A joint drive of a running robot carries its driver board at the back, and this cover has to protect the board from knocks, dust and tugging cables. Measured backward from the end shield's rear rim, the shield is 98 mm across with a spigot 85.8 mm in diameter and 2 mm high; the board, 85.5 mm in diameter, lies from 2 to 3.6 mm and needs 8 mm free behind it. Four M2.5 cap screws with 4.5 mm heads, on a 93.5 mm circle at 45 degrees to the socket side, clamp cover and shield to the housing, while two plugs, together 27 mm wide, enter from that side with the socket mouths 40.6 mm off the axis. We need 900 a year.

The tight place is the ring between board and screw heads. The board ends at a radius of 42.75 mm and the heads begin at 44.5 mm, which leaves 1.75 mm. I put a 1.25 mm wall there, from 43 to 44.25 mm, with 0.25 mm free on each side. A printed plastic wall that thin would break easily, so the cover is turned from 6061 aluminium.

It is a shallow cup. Its 86 mm bore centres on the shield's spigot, and a 2 mm flange takes the four screws. The floor is 1.2 mm thick and leaves 8.7 mm behind the board.

A 29 mm wide notch is milled through floor and wall for the plugs. It stops 1 mm behind the flange, so the flange stays a closed ring and clamps evenly.

The model, in FreeCAD:

```python
"""Large rear cover. The end shield's rear rim is at z = -47, and backward is -z."""

import math
import FreeCAD as App
import Part
from FreeCAD import Vector

# A joint module. Its output face is z = 0, its body lies toward -z and its sockets look along +x.
d = 98  # housing
bore = 89  # stator seat
stack = 20  # length of the laminations
bearing = (50, 66, 8)  # crossed roller: bore, outside, width
seat = 8  # mounting face behind the output face
front = 3  # front wall
collar = 4.5  # flange of the ring gear
lid = (2.5, 10)  # thread and length of the cover screws

z_wall = -seat - front
z_collar = z_wall - collar
z_core = z_collar - 3
z_web = z_core - stack
z_shield = z_web - 3.5
z_rim = z_shield - 5
z_board = z_rim - 2
z_back = z_board - 11.5
board_d = bore - 3.5
lid_circle = (d + bore) / 2
notch = 29  # for the plugs of a driver's two sockets
socket_x = math.sqrt((board_d / 2) ** 2 - (notch / 2 - 1) ** 2)


def polar(r, angle):
    return r * math.cos(math.radians(angle)), r * math.sin(math.radians(angle))


def circle_of(diameter, count=6, start=30):
    return [polar(diameter / 2, start + 360 * k / count) for k in range(count)]


def oblong(u0, u1, v0, v1, r, start, end):
    """A block between two heights, with its upright edges rounded."""
    block = Part.makeBox(u1 - u0, v1 - v0, end - start, Vector(u0, v0, start))
    upright = [e for e in block.Edges if e.BoundBox.ZLength > (end - start) / 2]
    return block.makeFillet(r, upright)


def chamfered(points):
    """A half section from corners (r, z) or (r, z, chamfer)."""
    out = []
    for a, b, c in zip([points[-1], *points], points, [*points[1:], points[0]]):
        out += [tuple(b[i] + (n[i] - b[i]) * b[2] / math.dist(n[:2], b[:2]) for i in (0, 1)) for n in (a, c)] if len(b) > 2 else [b]
    return out


def turned(points):
    """Revolves a half section about the z axis."""
    corners = [Vector(r, 0, z) for r, z in chamfered(points)]
    face = Part.Face(Part.makePolygon(corners + corners[:1]))
    return face.revolve(Vector(0, 0, 0), Vector(0, 0, 1), 360)


def drilled(z, points, d, depth):
    """Holes from a height downward."""
    return [Part.makeCylinder(d / 2, depth, Vector(x, y, z - depth)) for x, y in points]


inner, outer = bore / 2 - 1.5, bore / 2 - 0.25
part = turned([(0, z_back + 1.2), (inner, z_back + 1.2), (inner, z_rim, 0.3), (d / 2, z_rim), (d / 2, z_board), (outer, z_board), (outer, z_back, 1), (0, z_back)])
for hole in drilled(z_rim, circle_of(lid_circle, 4, 45), lid[0] + 0.2, 2):
    part = part.cut(hole)
part = part.cut(oblong(socket_x - 7, d, -notch / 2, notch / 2, 3.5, z_back, z_board - 1))

result = part
Part.show(result)
```
